On a relay's rocking armature, this insulator carries four spring leaves at 250 V AC, 4.4 mm apart. Measure from the hinge line on the armature's pole face. The steel armature is 1 mm thick, 13 mm wide, and reaches 12.3 mm forward and 1.7 mm back, with a 2.4 mm wide spring tongue on to 4.4 mm back; it has two 1.5 mm holes, 4 mm either side and 5.2 mm forward. The leaves, 2.4 x 0.16 mm, lie 2.7 mm above the pole face. They must be free from 9 mm forward, and behind 4.5 mm, where AWG 24 leads are soldered on. Those leads arrive from behind the hinge, and the 2.8° swing mustn't work their joints. Each leaf pushes with up to 0.14 N, 17 mm forward. The case leaves 18.3 mm of width, fixed barriers begin 14.1 mm forward, and a coil lies 1.2 mm below the pole face. 300,000 a year.

I mould glass-filled PBT directly round the leaves, so all four are located in one shot with no fasteners between live parts. The gripping block runs from 4.5 to 9 mm forward and rises 2.7 mm above the armature, with about 0.9 mm of plastic over each leaf and 1.6 mm under it.

An apron, 0.8 mm thick at its edges, covers the steel except the spring tongue. At 17.4 mm wide it overhangs the armature by 2.2 mm a side, and it runs 1.1 mm past the front edge, which lengthens the path from leaf to steel. It still stops 0.7 mm short of the barriers. Three fins, 3.3 mm high, part the poles.

At the rear, a comb with 0.9 mm slots grips the leads, so the swing bends the wire behind the comb and not at the solder.

Two 1.5 mm studs pass through the armature and are heat staked. Their heads are 0.5 mm high, which leaves 0.7 mm to the coil.

The part in build123d (millimetres):

```python
"""Contact carrier. Moulded round the leaves. The apron covers the armature, fins part the poles, and the comb grips the leads behind their joints."""

from math import cos, radians, sin, tan
from build123d import *

SIDES = (1, -1)
FROM_Y = (Align.CENTER, Align.MIN)
PITCH = 4.4
BLADE_T = 0.5
COLUMNS = [k * PITCH for k in (1.5, 0.5, -0.5, -1.5)]
BREAK_Y = 9.35
POLE_Y = 4.2
SWING = 2.8
ARMATURE_T, ARMATURE_L, ARMATURE_HEEL = 1, 12.3, 1.7
CONTACT_H = 0.45
SHANK_D = 1
LEAF_W, LEAF_T, LEAF_TAIL, LEAF_ARM, LEAF_NOSE, LEAF_LIFT = 2.4, 0.16, 1.4, 17, 1.4, 2.7
MOVING_Y = BREAK_Y - BLADE_T / 2 - 2 * CONTACT_H - LEAF_T / 2
LEAF_STEP = (MOVING_Y - POLE_Y - LEAF_ARM * sin(radians(SWING))) / cos(radians(SWING)) - LEAF_LIFT
LEAF_CRANK = dict(at=10, step=LEAF_STEP, angle=20, radius=0.6)
CARRIER_W, CARRIER_FROM, CARRIER_TO, CARRIER_H = 17.4, 4.5, 9, 2.7
APRON_FROM, APRON_TO, APRON_T, APRON_DRAFT = -ARMATURE_HEEL, ARMATURE_L + 1.1, 0.8, 0.07
FIN_T = 0.8
FIN_H = 3.3
COMB_L = 1.2
COMB_SLOT = 0.9
STUD_D, STUD_X, STUD_AT = 1.5, 4, 5.2
STUD_HEAD = (2.3, 0.5, 0.2)


def plug_plane(z):
    return Plane.XY.offset(z)


def cranked(outline, thickness, at, step, angle, radius):
    """Strip of this outline, centred on z = 0, that steps up at y = at."""
    box = outline.bounding_box()
    with BuildPart() as strip:
        with BuildSketch(Plane.YZ):
            with BuildLine():
                FilletPolyline((box.min.Y - 1, 0), (at, 0), (at + step / tan(radians(angle)), step), (box.max.Y + 1, step), radius=radius + thickness / 2)
                offset(amount=thickness / 2)
            make_face()
        extrude(amount=box.size.X, both=True)
        extrude(outline, amount=step + thickness, both=True, mode=Mode.INTERSECT)
    return strip.part


def rivet(d, grip, head, upset):
    """A shank below z = 0 that fills its hole, with its closing head; or the thinner, plain one that gives both."""
    head_d, head_h, play = head
    steps = [(d, grip), (head_d, head_h)] if upset else [(d - play, (d**2 * grip + head_d**2 * head_h) / (d - play) ** 2)]
    with BuildPart() as shank:
        for level, (across, length) in zip((0, -grip), steps):
            with BuildSketch(plug_plane(level)):
                Circle(across / 2)
            extrude(amount=-length)
    return shank.part


def leaf_outline(arm):
    with BuildSketch() as outline:
        with Locations((0, LEAF_TAIL)):
            RectangleRounded(LEAF_W, arm + LEAF_NOSE - LEAF_TAIL, 0.6, align=FROM_Y)
        with Locations((0, arm), (0, (CARRIER_FROM + CARRIER_TO) / 2)):  # contact, key in the carrier
            Circle(SHANK_D / 2, mode=Mode.SUBTRACT)
    return outline.sketch


def make_leaf():
    return cranked(leaf_outline(LEAF_ARM), LEAF_T, **LEAF_CRANK)


upset = True

edge, root, top = ARMATURE_T + APRON_T, ARMATURE_T + APRON_T + APRON_DRAFT, ARMATURE_T + CARRIER_H
with BuildPart() as carrier:
    with BuildSketch(Plane.YZ):
        Polygon((APRON_FROM, ARMATURE_T), (APRON_TO, ARMATURE_T), (APRON_TO, edge), (CARRIER_TO, root),
                (CARRIER_TO, top), (CARRIER_FROM, top), (CARRIER_FROM, root), (APRON_FROM, edge), align=None)
    extrude(amount=CARRIER_W / 2, both=True)
    fillet(carrier.edges().group_by(Axis.Z)[-1], 0.3)
    with BuildSketch(plug_plane(ARMATURE_T)), GridLocations(PITCH, 0, 3, 1):
        flank = [(FIN_T / 2, APRON_FROM), (FIN_T / 2 + APRON_DRAFT, (CARRIER_FROM + CARRIER_TO) / 2), (FIN_T / 2, APRON_TO)]
        Polygon(*flank, *[(-x, y) for x, y in flank[::-1]], align=None)
    extrude(amount=FIN_H)
    with BuildSketch(Plane.XZ.offset(-APRON_FROM)):
        with Locations((0, ARMATURE_T)):
            Rectangle(CARRIER_W, FIN_H, align=FROM_Y)
            Rectangle(CARRIER_W - 2 * FIN_T, LEAF_LIFT - LEAF_T / 2 - ARMATURE_T, align=FROM_Y, mode=Mode.SUBTRACT)
            with GridLocations(PITCH, 0, 4, 1):
                Rectangle(COMB_SLOT, FIN_H, align=FROM_Y, mode=Mode.SUBTRACT)
    extrude(amount=-COMB_L)
    chamfer([e for e in carrier.edges().group_by(Axis.Z)[-1].filter_by(Axis.Y) if e.center().Y < 0], 0.25)
    with Locations([(s * STUD_X, STUD_AT, ARMATURE_T) for s in SIDES]):
        add(rivet(STUD_D, ARMATURE_T, STUD_HEAD, upset))
    with Locations([(x, 0, LEAF_LIFT) for x in COLUMNS]):
        add(make_leaf(), mode=Mode.SUBTRACT)

result = carrier.part
```
